Each digit of a prosthetic hand closes when a small worm walks round a fixed bronze wheel. The hand has five digits, so 1,500 worms are needed a year. The wheel has 22 teeth to the full turn, of module 0.5 and 20 degrees pressure angle, its axis is 8 mm from the worm's, and its teeth can be cut to suit any thread thickness. From the worm's middle, bronze bearings of 3.6 mm bore begin at -3.4 and +3.9. Their floors are at -5.3 and +5.34 and must take the thrust. Between them the housing is 6.5 mm in diameter. The motor's 1.97 mm shaft has a flat 0.785 from its centre, gives up to 0.19 N m, and must feel no thrust. The digit needs 1.5 N m at the wheel and must stay closed without current. Grease is renewed rarely.

The wheel's pitch radius is 5.5 mm, which leaves 2.5 for the worm. With a single start the lead angle is atan(0.5 / 5) = 5.7 degrees, low enough to hold the digit when the motor is off. The thread is 6 mm across and 6 long, and clears the housing by 0.25 a side.

1.5 N m push along the worm with 270 N. Its end faces take this at the bearings' floors, 10.6 mm apart, on short 3.56 mm journals. The motor's shaft slides in a flatted hole right through, so it passes only torque.

Steel is much stronger than the wheel's bronze, so I share the pitch unevenly: the thread is 0.6 mm thick and 0.93 is left for each bronze tooth. The root is 3.75 mm, with 0.87 of wall round the hole. Stainless 420 is turned, threaded and broached soft, then hardened, ground on the journals and polished, because a rough thread would wear the bronze.

The model, in build123d:

```python
"""Worm."""

import math
from build123d import *

RUN = 0.04
MODULE = 0.5
PRESSURE = 20
THREAD_T = 0.6  # the hard thread is thin at the pitch line, which leaves 0.93 for the bronze teeth
WORM_PITCH_D, WORM_L, JOURNAL_D, WORM_END = 5, 6, 3.6, 5.3
LEAD = math.pi * MODULE
WORM_D, WORM_ROOT_D = WORM_PITCH_D + 2 * MODULE, WORM_PITCH_D - 2.5 * MODULE
SHAFT_D = 2
SHAFT_FLAT = 0.8


def outline(points, radius=0, corners=None):
    """A polygon, with all its corners or the listed ones rounded."""
    turn = sum(a[0] * b[1] - a[1] * b[0] for a, b in zip(points, [*points[1:], points[0]]))
    with BuildSketch(mode=Mode.PRIVATE) as shape:
        Polygon(*(points if turn > 0 else points[::-1]), align=None)
        if radius:
            fillet(nearest(shape, *(corners or points)), radius)
    return shape.sketch


def nearest(sketch, *points):
    return [sketch.vertices().sort_by_distance((*p, 0))[0] for p in points]


def half_section(*points):
    """Radius and height of a turned piece."""
    return Plane.XZ * outline(list(points))


WORM_GAP = LEAD - THREAD_T - 2.5 * MODULE * math.tan(math.radians(PRESSURE))  # width of the groove at its root


def shaft_section(play=0.0):
    with BuildSketch(mode=Mode.PRIVATE) as flatted:
        Circle((SHAFT_D - play) / 2)
        with Locations((SHAFT_FLAT - play / 2, 0)):
            Rectangle(SHAFT_D, SHAFT_D, align=(Align.MIN, Align.CENTER), mode=Mode.SUBTRACT)
    return flatted.sketch


def worm_blank():
    """Radius and height round the worm."""
    journal = (JOURNAL_D - RUN) / 2
    half = [(WORM_D / 2, WORM_L / 2), (journal, WORM_L / 2), (journal, WORM_END), (0, WORM_END)]
    return half + [(r, -z) for r, z in half[::-1]]


root, over = WORM_ROOT_D / 2, WORM_D / 2 + 0.1
flank = WORM_GAP / 2 + (over - root) * math.tan(math.radians(PRESSURE))
with BuildPart() as groove:
    sweep(half_section((root, -WORM_GAP / 2), (over, -flank), (over, flank), (root, WORM_GAP / 2)), Edge.make_helix(LEAD, LEAD, root), is_frenet=True)
with BuildPart() as worm:
    revolve(half_section(*worm_blank()).rotate(Axis.Z, 90), Axis.Z)
    for turn in range(-3, 3):
        add(Pos(0, 0, turn * LEAD) * groove.part, mode=Mode.SUBTRACT)
    extrude(shaft_section(), WORM_END, both=True, mode=Mode.SUBTRACT)

result = worm.part
```
